The skin on the right rear of a driverless vehicle comes off sideways for service, yet leaves the main switch and the fuses in reach while it is on. Measured from the floor midway between the drive wheels, with x rearward and z up, its outside lies at y 290 and x 460 with a 150 mm corner radius; a 2 mm top plate is welded on at z 226, a wheel-arch ring of 85 mm inner and 118 mm outer radius is welded on round (x 0, z 80), the switch's 44 mm knob is at (152, 172), the fuse lid of 80 x 62 mm at (236, 172), and an M5 fixing at (152, 47). A separate corner piece fills the space behind x 297 up to z 150, the rear door's edge is at y 125.5, a bumper with its top at z 26 begins at x 263, and 150 are needed a year.

One sheet can wrap the side and the corner, so no seam is needed on the bend. It is 1.5 mm DC01, laser-cut flat, rolled at the corner to 148.5 mm inside radius and painted after welding.

The shell starts at x 8 and ends at y 127, 1.5 mm from the door. Behind x 295.5 only the band above z 151.5 remains, which leaves 1.5 mm round the corner piece. The lower edge is at z 19 along the side and steps up to z 27 from x 262, so that it clears the bumper.

The wheel opening has a radius of 100 mm. The arch ring therefore laps the sheet by 18 mm for its weld and hides the cut edge.

A 50 mm hole leaves 3 mm round the knob, and an 84 x 66 mm window leaves 2 mm round the fuse lid. One 5.5 mm hole takes the lower fixing.

The model, in CadQuery:

```python
"""Right tail shell."""

import cadquery as cq

CLEAR = {3: 3.4, 4: 4.5, 5: 5.5, 6: 6.6, 8: 9, 10: 11}  # clearance holes
SKIN = 1.5  # all covers

BODY_X, BODY_Y, BODY_R = 460, 290, 150
CORNER = (BODY_X - BODY_R, BODY_Y - BODY_R)
RIM_Z, SKIRT_Z, SKIRT_X = 27, 19, 262
TAIL_Z, TAIL_T = 228, 2
QUARTER_X, QUARTER_Z, DOOR_GAP = 297, 150, 1.5  # the seams round each tail corner
QUARTER_LEG = CORNER[0] - QUARTER_X
QUARTER_Y = CORNER[1] - QUARTER_LEG
JOINT_X = 8
ARCH_CUT = 100
SIDE_SCREW = (152, 47)
WHEEL_D = 160
AXLE_Z = WHEEL_D / 2
MAIN_SWITCH_X, FUSE_BOX_X, STAND_Z = 152, 236, 172
KNOB_HOLE, FUSE_WINDOW = 50, (42, 33)


def flank(y):
    """x and z; its normal is -y."""
    return cq.Workplane("XZ", origin=(0, y, 0))


def window(x, z):
    """A cutter from x to the tail end, between two heights."""
    return cq.Workplane("XY", origin=(x, 0, z[0])).box(
        BODY_X - x, BODY_Y, z[1] - z[0], centered=False
    )


# The skin round the tail corner
part = (
    cq.Workplane("XY", origin=(0, 0, SKIRT_Z))
    .moveTo(JOINT_X, BODY_Y)
    .lineTo(CORNER[0], BODY_Y)
    .tangentArcPoint((BODY_X, CORNER[1]), relative=False)
    .lineTo(BODY_X, QUARTER_Y)
    .lineTo(BODY_X - SKIN, QUARTER_Y)
    .lineTo(BODY_X - SKIN, CORNER[1])
    .tangentArcPoint((CORNER[0], BODY_Y - SKIN), relative=False)
    .lineTo(JOINT_X, BODY_Y - SKIN)
    .close()
    .extrude(TAIL_Z - TAIL_T - SKIRT_Z)
)

part = part.cut(window(SKIRT_X, (SKIRT_Z, RIM_Z)))
part = part.cut(window(QUARTER_X - DOOR_GAP, (SKIRT_Z, QUARTER_Z + DOOR_GAP)))

part = part.cut(flank(BODY_Y).center(0, AXLE_Z).circle(ARCH_CUT).extrude(SKIN))
part = part.cut(flank(BODY_Y).center(*SIDE_SCREW).circle(CLEAR[5] / 2).extrude(SKIN))

# main switch and fuses are reached from outside
part = part.cut(flank(BODY_Y).center(MAIN_SWITCH_X, STAND_Z).circle(KNOB_HOLE / 2).extrude(SKIN))
part = part.cut(
    flank(BODY_Y)
    .center(FUSE_BOX_X, STAND_Z)
    .rect(2 * FUSE_WINDOW[0], 2 * FUSE_WINDOW[1])
    .extrude(SKIN)
    .edges("|Y")
    .fillet(4)
)

result = part
```
